A trolley of 600 kg rests on this part while a robot carries it. Below lies a turning adapter, 295 mm across and 307 mm along, with M8 threads 125 mm to each side of the middle, at 55 and 125 mm ahead and behind. Two locating pins, 30 mm at the foot and tapped M8 from below, stand 100 mm to each side. A camera under the middle needs a free view 100 mm wide. The part turns above a scanner whose top lies 8 mm below the adapter's upper face. Half the load may bear 350 mm from the middle. It must stay within 700 mm across and a turning circle of 900 mm. Nothing but the pins may stand above its face. Indoors; 1,500 a year.

Nothing may stand proud, and a scanner passes 8 mm below, so I want a flat plate that hardly sags. The plate is 650 mm wide, but the adapter backs only 295 mm of that. With 2.95 kN acting 196 mm beyond the adapter's edge, a 295 mm strip of 12.7 mm 6061-T6, taken alone, sees about 73 MPa, under a third of its yield, and bends about 2.1 mm.

The outline is an 850 mm circle cut off at 650 mm, so the ends sweep no more than that circle as the plate turns. The corners have 30 mm rounds. Eight M8 screws are countersunk from above. The pins' two screws are countersunk from below, because their heads would otherwise meet the adapter.

The middle has a 105 mm hole for the camera, and a slot of 112 x 56 mm lies 264 mm behind it. The plate is laser-cut, every edge is chamfered 0.5 mm on the router for hands and paint, and the sinks are cut in a jig.

The part in CadQuery (millimetres):

```python
"""Lift plate."""

import cadquery as cq

SIDES = (1, -1)


def grid(dx, dy, centre=(0, 0)):
    return [(centre[0] + i * dx / 2, centre[1] + j * dy / 2) for i in SIDES for j in SIDES]


T13 = 12.7
CLEAR = {3: 3.4, 4: 4.5, 5: 5.5, 6: 6.6, 8: 9, 10: 11}
EDGE_BREAK = 0.5
PLATE = (650, 850)
PLATE_HOLE = 105
PLATE_SLOT = (112, 56, 264)
PLATE_BOLTS = grid(250, 250) + grid(250, 110)
PINS = [(-100, 0), (100, 0)]


def countersunk(body, face, points, d):
    return (
        body.faces(face)
        .workplane(origin=(0, 0, 0))
        .pushPoints(points)
        .cskHole(CLEAR[d], 2 * 1.12 * d, 90)
    )


def lift_plate_blank():
    slot = (
        cq.Workplane("XY")
        .center(0, PLATE_SLOT[2])
        .rect(*PLATE_SLOT[:2])
        .extrude(T13)
        .edges("|Z")
        .fillet(7)
    )
    return (
        cq.Workplane("XY")
        .circle(PLATE[1] / 2)
        .extrude(T13)
        .intersect(cq.Workplane("XY").rect(PLATE[0], PLATE[1] + 2).extrude(T13))
        .edges("|Z")
        .fillet(30)
        .cut(cq.Workplane("XY").circle(PLATE_HOLE / 2).extrude(T13))
        .cut(slot)
    )


plate = lift_plate_blank().faces("|Z").edges().chamfer(EDGE_BREAK)
plate = countersunk(plate, ">Z", PLATE_BOLTS, 8)
plate = countersunk(plate, "<Z", PINS, 8)

result = plate
```
